Cables pass through two hollow joints of a robot arm. Behind each joint they must be gripped, so that only the length inside the joint twists. One design should serve both places.
- Mounting face, square to the joint's axis: two M5 threads, 48 mm from the axis and 30 mm apart.
- The opening in that face is up to 52 mm across, centred on the axis, and stays clear.
- First joint: a 23 mm bundle, gripped at least 120 mm from the face. Second joint: a 14 mm bundle, at least 80 mm from it.
- The bought clamps have one tab for an M6 screw, 21 mm beside the middle of the large bundle and 16.5 mm beside the small one.
- Allow 50 N sideways at the clamp.
- There is 210 mm of free depth behind the face.
- Indoors, dusty. 800 a year.

Two brackets of different length would do, but one with both clamp holes is a single part to make and stock. I laser cut it from 3 mm S235, 70 mm wide, bend it once through 90° and zinc plate it.

The leg's face stands 26 mm from the axis, level with the edge of the 52 mm opening, so the bundle comes straight out against it. The leg ends 152 mm from the mounting face. The M6 clearance holes sit at 142 mm for the large bundle and 97 mm for the small one, on opposite sides of the centre line, so either bundle lies along the middle of the leg.

The weakest section is the foot across its two 5.5 mm holes. There 50 N × 142 mm on a section 59 mm wide and 3 mm thick gives about 80 MPa, well within S235.

The part in build123d (millimetres):

```python
"""Axis bracket. The foot lies on the mounting face, z = 0, with its free end at x = 0.
The joint's axis is parallel to z at x = 57, y = 0, and the leg rises along +z, away from the joint."""

import math
from typing import NamedTuple
from build123d import *

X, Y, Z = Vector(1, 0, 0), Vector(0, 1, 0), Vector(0, 0, 1)
PITCH = {4: 0.7, 5: 0.8, 6: 1, 8: 1.25, 10: 1.5, 12: 1.75, 16: 2}
CLEARANCE = {4: 4.5, 5: 5.5, 6: 6.6, 8: 9, 10: 11, 12: 13.5, 16: 18}
COUNTERBORE = {4: 8, 5: 9.5, 6: 11, 8: 14.5, 10: 17.5, 12: 20, 16: 34}


class Screws(NamedTuple):
    """Screws through one joint face. way points to the heads, grip is what they clamp, sink is the counterbore above their seat."""
    points: list
    way: Vector
    size: int
    length: int
    grip: float
    sink: float = 0
    through: float = 0  # thickness of the tapped piece, where the thread runs right through

    @property
    def thread(self):
        return self.through or self.length - self.grip + 2 * PITCH[self.size]

    @property
    def drilled(self):
        return self.through or self.thread + 3 * PITCH[self.size]

    def within(self, place):
        """The same screws, seen from a piece that stands at place."""
        back = place.inverse()
        return self._replace(points=[point(back, p) for p in self.points], way=heading(back, self.way))


class Strip(NamedTuple):
    """Bent sheet: straight legs with a bend between each two; a positive angle folds up."""
    thickness: float
    radius: float
    width: float
    legs: list
    angles: list


def point(frame, p):
    return (frame * Pos(Vector(p))).position


def heading(frame, way):
    return point(frame, way) - frame.position


def facing(at, way, across=None):
    """A place whose z points along way."""
    return Plane(Vector(at), x_dir=across or (Y if abs(way.X) > 0.9 else X), z_dir=way).location


def leg_places(strip):
    """Where each leg of a bent strip begins, on its underside."""
    places = [Location()]
    for leg, angle in zip(strip.legs, strip.angles):
        pivot = strip.radius + strip.thickness if angle > 0 else -strip.radius
        places.append(places[-1] * Pos(leg, 0, pivot) * Rot(0, -angle, 0) * Pos(0, 0, -pivot))
    return places


PLATE = 3
AXIS_BRACKET = Strip(PLATE, 4, 70, [24, 145], [90])  # holds a bundle in a hollow axis
AXIS_BRACKET_SCREWS = Screws([(9, v, 0) for v in (-15, 15)], Z, 5, 10, PLATE)
CLIP_BAND = 2.5
CLIP_TAB = 2
TRUNK = 23
WRIST_BUNDLE = 14


class Clip(NamedTuple):
    place: Location
    size: int

    @property
    def screw(self):
        return Screws([point(self.place, (self.size / 2 + CLIP_BAND + 7, 0))], heading(self.place, Z), 6, 10, CLIP_TAB)

    @property
    def middle(self):
        return point(self.place, (0, 0, self.size / 2 + CLIP_BAND))

    def on(self, place):
        return self._replace(place=place * self.place)


AXIS_LEG = leg_places(AXIS_BRACKET)[1]
AXIS_CLIPS = [Clip(AXIS_LEG * facing((135, 0), -Z, Y), TRUNK), Clip(AXIS_LEG * facing((90, 0), -Z, -Y), WRIST_BUNDLE)]
CUT = Mode.SUBTRACT


def chamfered(profile):
    """The (radius, z) corners of a turned profile with its chamfers cut."""
    corners, out = [Vector(c[0] / 2, c[1]) for c in profile], []
    for k, corner in enumerate(corners):
        neighbours = (corners[k - 1], corners[(k + 1) % len(corners)])
        out += [corner + (n - corner).normalized() * profile[k][2] for n in neighbours] if len(profile[k]) > 2 else [corner]
    return [(p.X, p.Y) for p in out]


def turned(profile, places=Location(), mode=Mode.ADD):
    section = Face(Wire.make_polygon([(r, 0, z) for r, z in chamfered(profile)]))
    solid = revolve(section, Axis.Z, mode=Mode.PRIVATE).solid()
    return add([place * solid for place in (places if isinstance(places, list) else [places])], mode=mode)


def ring(bore, outside, start, end):
    return [(bore, start), (outside, start), (outside, end), (bore, end)]


def drill(points, way, diameter, depth):
    turned(ring(0, diameter, -depth, 1), [facing(p, way, square_to(way)) for p in points], CUT)


def square_to(way):
    return way.cross(Y if abs(way.Y) < 0.9 else X).normalized()


def clear(screws):
    hole, seat, top = CLEARANCE[screws.size], screws.grip, screws.grip + screws.sink
    above = [(COUNTERBORE[screws.size], seat), (COUNTERBORE[screws.size], top)] if screws.sink else []
    turned([(0, 0), (hole, 0), (hole, seat), *above, (0, top)], [facing(p, screws.way, square_to(screws.way)) for p in screws.points], CUT)


def bend(strip):
    for place, leg, angle in zip(leg_places(strip), strip.legs, [*strip.angles, 0]):
        section = Face(Wire.make_polygon([(leg, a * strip.width / 2, z) for a, z in ((-1, 0), (1, 0), (1, strip.thickness), (-1, strip.thickness))]))
        extrude(place * section, leg, dir=heading(place, -X))
        if angle:
            pivot = strip.radius + strip.thickness if angle > 0 else -strip.radius
            revolve(place * section, Axis(point(place, (leg, 0, pivot)), heading(place, Y * -math.copysign(1, angle))), abs(angle))


with BuildPart() as bracket:
    bend(AXIS_BRACKET)
    clear(AXIS_BRACKET_SCREWS)
    for clip in AXIS_CLIPS:
        drill(clip.screw.points, clip.screw.way, CLEARANCE[clip.screw.size], PLATE)

result = bracket.part
```
